- Grips a mains cord inside a case, so that a 60 N pull never reaches the soldered joints.
- Datum: cord axis, level with the faces of two screw bosses; x along the cord, y across, z up.
- Cord: round, soft sheath, 7.4 to 8.5 mm. Squeeze it by 10 to 30 % of its height.
- Above the cord, the case has two saddles at x ±3, each shaped as the upper half of an oval 8.6 wide and 6 high.
- Bosses at y ±9.5 take 2.9 mm screws from below; heads 5.5 mm across.
- Room: 14 mm below the datum, 28 mm across.
- Flame-retardant, since live cores are near; 100,000 a year.

The bar must stay stiff between two screws 19 mm apart, so it is a channel, 26 x 9.6 mm and 9.5 mm deep, injection-moulded in PA6-GF30 V0. Its two flanges keep the cord's bed from bending.

The bed is 9.4 mm across, wider than the cord. Two teeth in it, 1.2 mm wide, face the saddles and complete the 8.6 x 6 mm ovals. An 8.5 mm cord is squeezed by (8.5 − 6)/8.5 = 29 %, a 7.4 mm one by 19 %. Between the teeth the sheath can swell, and then it has to be dragged through the next bite. The 60 N hold still needs a test.

The feet are 2.5 mm thick and rest on the bosses, so the screws tighten to a fixed gap. The 6.5 mm channel leaves room for the screw heads. Only the screws locate the clamp, through 3.2 mm holes.

The part in CadQuery (millimetres):

```python
"""Cord clamp."""

import cadquery as cq

WALL = 2
DRAFT = 1
CLOSE_D = 3.2
SEAT_D = 6.5
CLAMP_SPAN = 19
GRIP, TOOTH, TOOTH_SPAN, BED_D = (8.6, 6), 1.2, 6, 9.4  # the teeth squeeze an 8.5 mm cord by 29 %, a 7.4 mm one by 19 %
CLAMP_L, CLAMP_W, CLAMP_H, CLAMP_T = 26, 9.6, 9.5, 2.5

# A channel whose two flanges keep the cord's bed from bending; the sheath swells between two teeth in the bed
outline = cq.Sketch().rect(CLAMP_W, CLAMP_L).vertices().fillet(0.8)
clamp = cq.Workplane("XY").placeSketch(outline).extrude(-CLAMP_H, taper=DRAFT)

channel = (
    cq.Workplane("XY", origin=(0, 0, -CLAMP_H))
    .rect(SEAT_D, 2 * CLAMP_L)
    .extrude(CLAMP_H - CLAMP_T, taper=DRAFT)
)
clamp = clamp.cut(channel)

bed_r = BED_D / 2
wall_r = bed_r + WALL
trough = (
    cq.Workplane("YZ")
    .moveTo(-wall_r, 0)
    .threePointArc((0, -wall_r), (wall_r, 0))
    .close()
    .extrude(SEAT_D / 2, both=True)
)
bed = cq.Workplane("YZ").circle(bed_r).extrude(CLAMP_W, both=True)
clamp = clamp.union(trough).cut(bed)

for x in (-TOOTH_SPAN / 2, TOOTH_SPAN / 2):
    tooth = (
        cq.Workplane("YZ", origin=(x, 0, 0))
        .moveTo(-GRIP[0] / 2, 0)
        .ellipseArc(GRIP[0] / 2, GRIP[1] / 2, 180, 360)
        .lineTo(bed_r, 0)
        .threePointArc((0, -bed_r), (-bed_r, 0))
        .close()
        .extrude(TOOTH / 2, both=True)
    )
    clamp = clamp.union(tooth)

holes = (
    cq.Workplane("XY")
    .rarray(1, CLAMP_SPAN, 1, 2)
    .circle(CLOSE_D / 2)
    .extrude(-CLAMP_H)
)
result = clamp.cut(holes)
```
